- Job: tie two upright posts of a welded frame together inside an outdoor show figure, and carry brackets between them.
- Posts: 40 mm square, inner faces 570 mm apart. The rung is level and centred on them.
- Brackets: flat plates and short pillars are welded to its front or back. Those faces must lie flush with the posts, 20 mm either side of the posts' centre plane.
- Worst load: a drive bracket pulls upward with 1.1 kN at mid-span, 60 mm in front of the rung's axis.
- Surroundings: damp air, no direct rain.
- Quantity: 120 a year.

The flush faces settle the outside size: 40 mm, like the posts. Square tube in S235 gives flat weld faces on all sides and needs two straight saw cuts, at 570 mm.

The wall is 2 mm. Taken as simply supported, the bracket makes 1,100 N × 570 mm / 4 = 157 N·m. The vent holes at mid-length cut the section modulus from 3,470 to 3,110 mm³, so bending there is 50 MPa, and about 135 MPa right at the holes' edges; S235 yields at 235 MPa. The offset adds 1,100 N × 60 mm = 66 N·m of torsion, half to each end: about 6 MPa in the closed section. An open angle or channel would twist far more under that offset.

Welding to the posts shuts both ends. A 5 mm hole through the top and bottom walls at mid-length lets hot air out while the last weld closes, and later lets condensation drain. It leaves the front and back faces whole for the brackets.

CAD program (CadQuery, mm):

```python
"""Long rung. In the frame z runs level, from post to post, and x points up."""

import cadquery as cq

VENT_D = 5  # in each tube that the welds shut at both ends
POST = 40
POST_X = 305
RUNG_WALL = 2

size = POST
wall = RUNG_WALL
length = 2 * POST_X - POST

bore = (
    cq.Workplane("XY")
    .rect(size - 2 * wall, size - 2 * wall)
    .extrude(length)
    .edges("|Z")
    .fillet(wall)
)
vent = (
    cq.Workplane("YZ", origin=(0, 0, length / 2))
    .circle(VENT_D / 2)
    .extrude(size, both=True)
)

result = (
    cq.Workplane("XY")
    .rect(size, size)
    .extrude(length)
    .edges("|Z")
    .fillet(2 * wall)
    .cut(bore)
    .cut(vent)
)
```
